Two uprights on a belt squat machine carry the handles and the parking latch. This is the straight lower length of one.

Heights are from the top face of the base shoe, a plate 120 x 50.8 mm on which the part stands, centred.
- At 757 mm on the axis a head of 50.8 mm square tube continues, leaning 25° away from the user.
- A stub of the same tube joins the face away from the user, its centreline at 724 mm. It brings 1.55 kN down, 98 mm from this part's axis.
- On one upright, a 19 mm stop peg at 409 mm and a spring tab at 576 mm stand on the inner face.

The user may pull the handle with 500 N, level, at 919 mm. The lever arm passes between the uprights, so the inner faces must stay flush with the head's. Coated, indoors. 2,000 a year.

Flush faces and a clean joint with the head settle the outside: 50.8 mm square tube. Flat sides also suit the stub, peg and tab, which then need no shaping.

The handle's pull gives 500 N x 919 mm = 460 N·m at the shoe, and the latch 1,550 N x 98 mm = 152 N·m. Even if the two added up, a 2.5 mm wall (about 7,000 mm³) would see 87 MPa. S355 allows 355.

The foot is sawn square. The top is cut at 12.5°, half the head's lean, so both tubes show the same outline at the joint and the weld runs round matching edges. This makes the side towards the user 763 mm long and the far side 752 mm.

There are no holes. Peg and tab are welded on, so the same piece serves both uprights.

The part in CadQuery (millimetres):

```python
"""Column, drawn lying down: its foot is at x = 0, height runs along +x and the user's side faces -y."""

from math import radians, tan
import cadquery as cq

TUBE = 50.8
WALL = 2.5
SQUARE = (TUBE, TUBE, WALL, 5)
STOUT = 8
FLOOR_GAP = 15
RAIL_TOP = FLOOR_GAP + TUBE
KNEE_Z = 831
LEAN = 25
section = SQUARE
length = KNEE_Z - RAIL_TOP - STOUT
end = -LEAN / 2

w, h, wall, r = section
bore = (
    cq.Workplane("YZ")
    .rect(w - 2 * wall, h - 2 * wall)
    .extrude(length + w)
    .edges("|X")
    .fillet(r - wall)
)
slope = w * tan(radians(end))
mitre = (
    cq.Workplane("XY")
    .polyline([
        (length - slope, -w),
        (length + 2 * w, -w),
        (length + 2 * w, w),
        (length + slope, w),
    ])
    .close()
    .extrude(h, both=True)
)
tube = (
    cq.Workplane("YZ")
    .rect(w, h)
    .extrude(length + w)
    .edges("|X")
    .fillet(r)
    .cut(bore)
    .cut(mitre)
)

result = tube
```
